- Job: shuts a vacuum pump's inlet when the pump stops. Oil pressure opens it, and it also limits that pressure.
- Datum: the flat seat, z = 0, around an 8 mm inlet hole. The bore is 12 mm up to z = 38 and 16 mm from z = 41. A plug closes it at z = 66.5.
- Openings in the bore: pump intake, 9 mm, at z = 6; air ports, 0.8 mm, at z = 14.5 and 24, joined only when shut; pressure oil at z = 41.5; spill, 4 mm, at z = 50.5; vent at z = 62.
- Stroke 8 mm, ended by the plug. The spill starts to open at 6 mm.
- Spring: 9 mm outside, 28 mm long when shut, 10 N, against the plug.
- Seals: O-rings 7 x 2 at the seat, 9.5 x 1.5 sliding.
- Oil must bleed off so that it shuts in about 0.2 s.
- Mineral oil, air, water vapour. 4,000 a year.

All the timing of this valve lies in where its edges stand along one axis, so I turn it from 303 stainless, which also resists the wet gas.

Lands of 11.96 and 15.96 mm run in the two bores. The step between them, 88 mm², is what the oil pushes on. Its face stands at z = 42, and the chamfer there leaves the full 15.96 mm only from z = 42.5, which meets the spill's edge at 48.5 after 6 mm. With the face itself at z = 42.5 the full land would start at 43 and open the spill after 5.5 mm, 0.5 mm too soon. The end at 58.5 reaches the plug after 8 mm.

A groove from z = 14 to 25.5 joins both air ports when the valve is shut; open, it has moved past the first. The sliding ring sits just ahead of it on a 9.5 mm root, squeezed 17%. The seat ring is held behind a small lip on the nose, which enters the inlet hole.

A 10 mm pocket, 20 mm deep, takes the spring. Through its 1 mm wall goes a 0.6 mm jet, which bleeds the oil into the vented spring room.

The model, in build123d:

```python
"""Valve piston."""

import math
from build123d import *


class Holes:
    """Equal holes in one face; end: point, flat, bore, ream, seat, tap or lead."""
    def __init__(self, places, d, depth, end="point", pitch=0):
        self.places, self.d, self.depth, self.end, self.pitch = places, d, depth, end, pitch


DOWN = (Align.CENTER, Align.CENTER, Align.MAX)
POINT = math.tan(math.radians(31))  # depth of a 118 degree drill point for each mm of radius
LEAD, LEAD_SLOPE = 0.4, math.tan(math.radians(30))  # lead-in of a bore that takes a seal
CENTRE = [(0, 0)]
PISTON_D = 12
PISTON_END, PISTON_POCKET = 58.5, Holes(CENTRE, 10, 20, "flat")
PISTON = [(3.5, -3.5), (3.8, -3.2), (3.8, 1.7), (5.6, 1.7), (5.98, 2.2), (5.98, 42), (7.6, 42), (7.98, 42.5), (7.98, 53), (7, 53), (7, PISTON_END)]  # the full land from 42.5 opens the spill at 6 of the stroke
PISTON_GROOVES = [(7, -0.45, 2.15), (9.5, 12, 2), (11, 14, 11.5)]
JET_FACE, JET = Plane((PISTON_D / 2, 0, 41.3), z_dir=(1, 0, 0)), Holes(CENTRE, 0.6, 2)  # bleeds the oil into the spring's room, so that the valve shuts 0.2 s after the pump stops


def steps(hole, through):
    """The diameters and depths that make up a hole, in the order in which they are cut."""
    depth = through + 2 + 2 * hole.pitch if hole.depth is None else hole.depth
    if hole.end == "tap":
        return [("point", hole.d - hole.pitch, depth + 3 * hole.pitch), ("tap", hole.d, depth)]
    if hole.end == "ream":
        return [("point", round(hole.d - (0.2 if hole.d <= 13 else 0.5), 1), depth + 1), ("ream", hole.d, depth)]
    if hole.end == "seat":
        return [("flat", hole.d - 0.2, depth + 1), ("ream", hole.d, depth)]
    if hole.end == "bore":
        return [("flat", hole.d - 0.5, depth), ("bore", hole.d, depth)]
    return [(hole.end, hole.d, depth)]


def sink(face, *holes, through=0):
    """Sinks holes into a face of the piece that is being built."""
    for hole in holes:
        for end, d, depth in steps(hole, through):
            with Locations(face), Locations(*hole.places):
                if end != "lead":
                    Cylinder(d / 2, depth, align=DOWN, mode=Mode.SUBTRACT)
                with Locations((0, 0, -depth)):
                    if end == "point":
                        Cone(0, d / 2, d / 2 * POINT, align=DOWN, mode=Mode.SUBTRACT)
                    if end == "lead":
                        Cone(d / 2 - LEAD, d / 2 + 3 * LEAD, 4 * LEAD / LEAD_SLOPE, mode=Mode.SUBTRACT)


def turned(profile, *grooves):
    """A solid of revolution from (radius, z) points, with grooves (root, from, width)."""
    with BuildPart() as round_piece:
        with BuildSketch(Plane.XZ):
            Polygon((0, profile[0][1]), *profile, (0, profile[-1][1]), align=None)
            for root, z, width in grooves:
                with Locations((root / 2, z)):
                    Rectangle(root, width, align=Align.MIN, mode=Mode.SUBTRACT)
        revolve(axis=Axis.Z)
    return round_piece.part


with BuildPart() as piston:
    add(turned(PISTON, *PISTON_GROOVES))
    sink(Plane.XY.offset(PISTON_END), PISTON_POCKET)
    sink(JET_FACE, JET)

result = piston.part
```
